A sensor head on a drone's roof sends out infrared flashes at 940 nm ahead, behind and to both sides. One receiver, facing straight up inside the head, must catch the echoes from all of these directions. Your part brings that light down to it. The receiver sits under a round hole of 3.4 mm in the head's roof, which is 1.1 mm thick; a rubber tube round the receiver presses on the roof's inside, so nothing may stick out there. The hole lies across the joint of two mouldings. Above the roof, the craft's height limit leaves 9 mm. Expect dry use and the odd knock from a branch or a hand. The yearly number is 200,000.

Echoes arrive level and must leave downward, from every side at once. A cone-shaped hollow in the top of a clear button does this without a mirror. Light enters through the round side and strikes the cone's 45 degree wall from within. Acrylic reflects totally beyond about 42 degrees, so the light turns down through the stem.

Acrylic is clear at 940 nm and moulds with polished faces, so the reflecting wall needs no further work.

The head is 4.8 mm across and 1.8 mm high, low enough to offer little to a branch. It overlaps the hole by 0.7 mm all round, which covers the joint and gives the glue a ledge. The 3.28 mm stem fills the hole and ends flush with the roof's inside, clear of the rubber tube. The tool parts under the head, and the gate is there too.

The part in build123d (millimetres):

```python
"""Receiver lens. Its hollow cone turns echoes from all round down onto the receiver."""

from build123d import *

THIN = 1.1                      # the roof's thickness, and so the stem's length
RECEIVER_HOLE, RECEIVER_LENS = 3.4, (4.8, 1.8)

(r, high), stem = (RECEIVER_LENS[0] / 2, RECEIVER_LENS[1]), RECEIVER_HOLE / 2 - 0.06
with BuildPart() as lens:
    with BuildSketch(Plane.XZ):
        Polygon((0, -THIN), (stem - 0.2, -THIN), (stem, 0.2 - THIN), (stem, 0), (r, 0), (r - 0.05, high), (high - 0.2, high), (0.15, 0.35), (0, 0.35), align=None)
    revolve(axis=Axis.Z)

result = lens.part
```
